- Covers one filter basket of a pool robot; the owner opens it by hand, often, with wet fingers.
- Datum: the robot's centre at ground level; x across, front at -y, z up.
- Deck: a barrel of radius 255 mm about an axis along x at z = -30. Its opening is about 261 mm wide, from y = -46 to a rounded nose at y = -150.
- Hinge: two faces at x = ±35, y = -127, z = 174.4, with 4.5 mm holes for 4.2 x 13 mm tapping screws from below.
- Latch: a fixed lip, whose lower edge at z = 198.5 reaches from y = -45.6 to -44.1. Opening pull: 30 to 40 N, at two finger notches in the deck at (±123, -44.5).
- Basket grip: 92 x 14 mm, centred at y = -88, top at z = 203. The lid must keep it from rising.
- Two trim pieces, an outer band and a middle panel, 1.85 mm thick, lie flush on top; the band covers the gap to the deck. Their 3.5 mm pegs are at (±119, -62), (±108, -116) and (±22, -52.5).
- Trapped air must get out. Sun, 55 °C. 40,000 a year.

Frequent opening and sun point to one ASA moulding with its catch moulded on, so there is no spring or loose latch to lose.

- The skin is about 2.5 mm thick. It steps down 1.95 mm where the trims lie, and has 3.7 mm holes for their pegs. A raised ridge between them stiffens it.
- The edge stays about 4.5 mm inside the opening, so it swings clear; the trim covers the gap.
- Two bosses take the hinge screws. From them 1.6 mm ribs run over the basket's grip, 0.2 mm above it, and a cross rib braces them sideways.
- The catch is a tongue 24 mm wide, about 1.9 mm thick and 18 mm long. Its barb reaches under the lip's full 1.6 mm. The barb's face slopes by 30°, so a pull cams it free.
- The tongue bends about 2 mm: 1.5 x 1.9 x 2 / 18² = 1.8% strain. That is high for ASA, so it needs an endurance test.
- Two shallow reliefs in the edge, 8 mm wide, let out the air that reaches them. An unbroken cross rib would dam about 15 ml of air on its nose side, in three pockets parted by the bosses and their ribs. So it has a gap for each pocket, about 4 mm wide and of its full height, at x = 0 and ±60. The middle gap leaves it to the hinge, screwed to both bosses, to tie them; the pieces of rib beside it still brace each boss sideways.

CAD program (CadQuery, mm):

```python
"""Lid."""

from math import asin, cos, radians, sin, sqrt, tan
import cadquery as cq

WALL = 2.5
PILOT = 3.3
DECK_R = 255
DECK_Z = -30
SEAM = 46.25
BAND_EDGE = (168, 120, 138, 137, 31, 138)
BAND_CREASE = (155, 96, 134, 110, 17, 105)
BAND_TOP = (145, 89, 128, 96, 15, 91)
RIDGE_OUT = (136, 80, 121, 86, 9, 82)
RIDGE_IN = (105, 64, 96, 67, 7, 64)
PANEL_EDGE = (96, 53, 88, 57, 7, 53)
PANEL_FLOOR = (69, 29, 66, 33, 5, 31)
BAND_H, BAND_TOP_H, RIDGE_H, PANEL_H, FLOOR_H = 2.1, 7, 11, 7.5, -1  # heights above the deck
TRIM, TRIM_GAP = 1.85, 0.1
FLANGE_INSET = 11
BAND_PEGS, PANEL_PEGS, PEG_D = [(119, -62), (108, -116)], [(22, -52.5)], 3.5
AIR_VENT_X, AIR_VENT = 76, (8, 1)  # reliefs in the lids' edges let the air out at the crests
LIP_Z = 198.5  # lower edge of the fixed lip, which the catch hooks under
HINGE_FOOT_Z, HINGE_EAR, HINGE_HEEL_Y, HINGE_SCREW = 172.5, 3.8, -139, (35, -127)
GRIP_Z = 203
X = cq.Vector(1, 0, 0)
BOTH = (1, -1)


def lean(length, draft):
    return length * tan(radians(draft))


def post(at, d, length, draft):
    """A boss, or the pin that cores a hole: d across at its root, narrowing upwards."""
    return cq.Solid.makeCone(d / 2, d / 2 - lean(length, draft), length, cq.Vector(*at))


def pad(at, size, length, draft):
    """A drafted block, size wide at its root."""
    less = 2 * lean(length, draft)
    return (
        cq.Workplane("XY", origin=at)
        .rect(*size)
        .workplane(offset=length)
        .rect(size[0] - less, size[1] - less)
        .loft(ruled=True)
        .val()
    )


def fair(control, steps=3):
    """Points on the cubic B-spline of a control polygon."""
    k = [cq.Vector(*p) for p in control]
    k = [k[0] * 2 - k[1], *k, k[-1] * 2 - k[-2]]
    runs = [(i, j / steps) for i in range(len(control) - 1) for j in range(steps)] + [(len(control) - 2, 1)]
    return [
        (k[i] * (1 - t) ** 3 + k[i + 1] * (3 * t ** 3 - 6 * t * t + 4) + k[i + 2] * (-3 * t ** 3 + 3 * t * t + 3 * t + 1) + k[i + 3] * t ** 3) * (1 / 6)
        for i, t in runs
    ]


def normals(line):
    """Unit normals to the right of a plane line."""
    ways = [(line[min(i + 1, len(line) - 1)] - line[max(i - 1, 0)]).normalized() for i in range(len(line))]
    return [cq.Vector(w.y, -w.x, 0) for w in ways]


def horseshoe(row, end, inset=0):
    """A U-shaped line from +x round the nose to -x, as (x, run from the robot's middle)."""
    nose, cx, run, side, cut, shoulder = row
    bow = lambda x: (x, nose - (nose - run) * (x / cx) ** 2)
    half = [(side, end), ((shoulder + 3 * side) / 4, (run - cut + end) / 2), (shoulder, run - cut), (cx, run), bow(cx - cut), bow((cx - cut) / 2)]
    line = fair([*half, (0, nose), *((-x, y) for x, y in reversed(half))])
    return [p - n * inset for p, n in zip(line, [X, *normals(line)[1:-1], X * -1])]


def spline(points):
    return cq.Edge.makeSpline(points, parameters=list(range(len(points))))


def skinned(lines):
    """A solid ruled between neighbouring lines. Their ends lie in a plane; the first and last line, both flat, are closed across the middle."""
    edges = [spline(line) for line in lines]
    starts, ends = [line[0] for line in lines], [line[-1] for line in lines]
    faces = [cq.Face.makeRuledSurface(a, b) for a, b in zip(edges, edges[1:])]
    faces += [
        cq.Face.makeFromWires(cq.Wire.assembleEdges([edges[i], cq.Edge.makeLine(ends[i], starts[i])]))
        for i in (0, -1)
    ]
    faces.append(cq.Face.makeFromWires(cq.Wire.makePolygon(starts + ends[::-1], close=True)))
    return cq.Solid.makeSolid(cq.Shell.makeShell(faces))


def deck_z(y, h=0):
    return DECK_Z + sqrt((DECK_R + h) ** 2 - y * y)


def lid_line(row, h, inset=0, drop=0, flat=False):
    """A line of the front lid, h above the deck and then lowered by drop."""
    r = DECK_R + h
    line = [
        cq.Vector(p.x, -r * sin(p.y / DECK_R), DECK_Z + r * cos(p.y / DECK_R) - drop)
        for p in horseshoe(row, DECK_R * asin(SEAM / r), inset)
    ]
    end, nose = line[0], line[len(line) // 2]
    return [cq.Vector(p.x, p.y, end.z + (nose.z - end.z) * (p.y - end.y) / (nose.y - end.y)) for p in line] if flat else line


def ridge_lines(depth):
    """The inner and outer edge of the lid's ridge."""
    return [lid_line(row, RIDGE_H - depth) for row in (RIDGE_IN, RIDGE_OUT)]


def under_lid(trimmed, bare):
    """All that lies under the front lid's skin, at one depth where band and panel lie and at another along the ridge."""
    apron = (215, 185, 205, 185, 30, 185)
    lines = [
        lid_line(PANEL_FLOOR, FLOOR_H - trimmed, flat=True),
        lid_line(PANEL_EDGE, PANEL_H - trimmed, 0.8),
        *ridge_lines(bare),
        lid_line(BAND_TOP, BAND_TOP_H - trimmed, -0.8),
        lid_line(BAND_CREASE, BAND_H - trimmed),
        lid_line(BAND_EDGE, BAND_H - trimmed, -4),
        lid_line(apron, BAND_H - trimmed),
    ]
    return skinned([*lines, [cq.Vector(p.x, p.y, 100) for p in lines[-1]]])


SUNK = TRIM + TRIM_GAP  # how far the lid steps down under band and panel
CATCH_W = 24
CATCH_BARB = 2.65
CATCH_RAMP = 30

deep = SUNK + WALL
lid = cq.Workplane(obj=skinned([
    lid_line(PANEL_FLOOR, FLOOR_H - SUNK, flat=True),
    lid_line(PANEL_EDGE, PANEL_H, 0.1, SUNK * 1.08),
    lid_line(PANEL_EDGE, PANEL_H, -0.2),
    *ridge_lines(0),
    lid_line(BAND_TOP, BAND_TOP_H, 0.2),
    lid_line(BAND_TOP, BAND_TOP_H, -0.1, SUNK * 1.2),
    lid_line(BAND_CREASE, BAND_H - SUNK),
    lid_line(BAND_EDGE, BAND_H - SUNK, FLANGE_INSET),
    lid_line(BAND_EDGE, BAND_H - SUNK, FLANGE_INSET, WALL + 0.3),
    lid_line(BAND_CREASE, BAND_H - deep),
    lid_line(BAND_TOP, BAND_TOP_H - deep),
    *ridge_lines(WALL + 0.3)[::-1],
    lid_line(PANEL_EDGE, PANEL_H - deep + 0.2),
    lid_line(PANEL_FLOOR, FLOOR_H - deep, flat=True),
]))

# Bosses for the hinge. Ribs run from their heels over the basket's grip, which they hold down, and a cross rib braces them.
# Its three gaps let the air through from the pockets on its nose side
seat, cross_y = HINGE_FOOT_Z + HINGE_EAR / 2, -117
bosses = [post((s * HINGE_SCREW[0], HINGE_SCREW[1], seat), 8, 34, -0.55) for s in BOTH]
ribs = [
    pad((s * HINGE_SCREW[0], (HINGE_SCREW[1] + y) / 2, z), (1.6, abs(HINGE_SCREW[1] - y)), 34, -0.55)
    for s in BOTH
    for y, z in ((HINGE_HEEL_Y, seat), (cross_y, seat + 16), (-62, GRIP_Z + 0.2))
]
ribs += [
    pad((s * (x0 + x1) / 2, cross_y, seat + 15), (x1 - x0, 1.4), 30, -0.55)
    for s in BOTH
    for x0, x1 in ((2, 58), (62, 95))
]
room = under_lid(SUNK + WALL / 2, WALL / 2)
lid = lid.union(cq.Workplane().newObject([feature.intersect(room) for feature in (*bosses, *ribs)]))
pilots = [post((s * HINGE_SCREW[0], HINGE_SCREW[1], HINGE_FOOT_Z), PILOT + 0.15, 28, 0.55) for s in BOTH]
lid = lid.cut(cq.Workplane().newObject(pilots))

# Catch: a pull of 30 to 40 N at the finger notches cams it open
root, hook = deck_z(SEAM, FLOOR_H - SUNK) - 1.5, LIP_Z + 0.1
tip = hook - lean(CATCH_BARB - 0.15, CATCH_RAMP)
tongue = [
    (-SEAM - 2, root),
    (-SEAM - 0.05, root),
    (-SEAM + 0.15, hook),
    (-SEAM + CATCH_BARB, tip),
    (-SEAM + CATCH_BARB, tip - 0.7),
    (-SEAM - 0.5, tip - 5),
    (-SEAM - 1.5, tip - 5),
]
lid = lid.union(cq.Workplane("YZ").polyline(tongue).close().extrude(CATCH_W / 2, both=True))

pegs = (
    cq.Workplane("XY", origin=(0, 0, 180))
    .pushPoints([(s * x, y) for x, y in BAND_PEGS + PANEL_PEGS for s in BOTH])
    .circle((PEG_D + 0.2) / 2)
    .extrude(60)
)
vents = (
    cq.Workplane("XY", origin=(0, 0, 224))
    .pushPoints([(s * AIR_VENT_X, -SEAM) for s in BOTH])
    .rect(AIR_VENT[0], 2 * AIR_VENT[1])
    .extrude(10)
)
result = lid.cut(pegs).cut(vents)
```
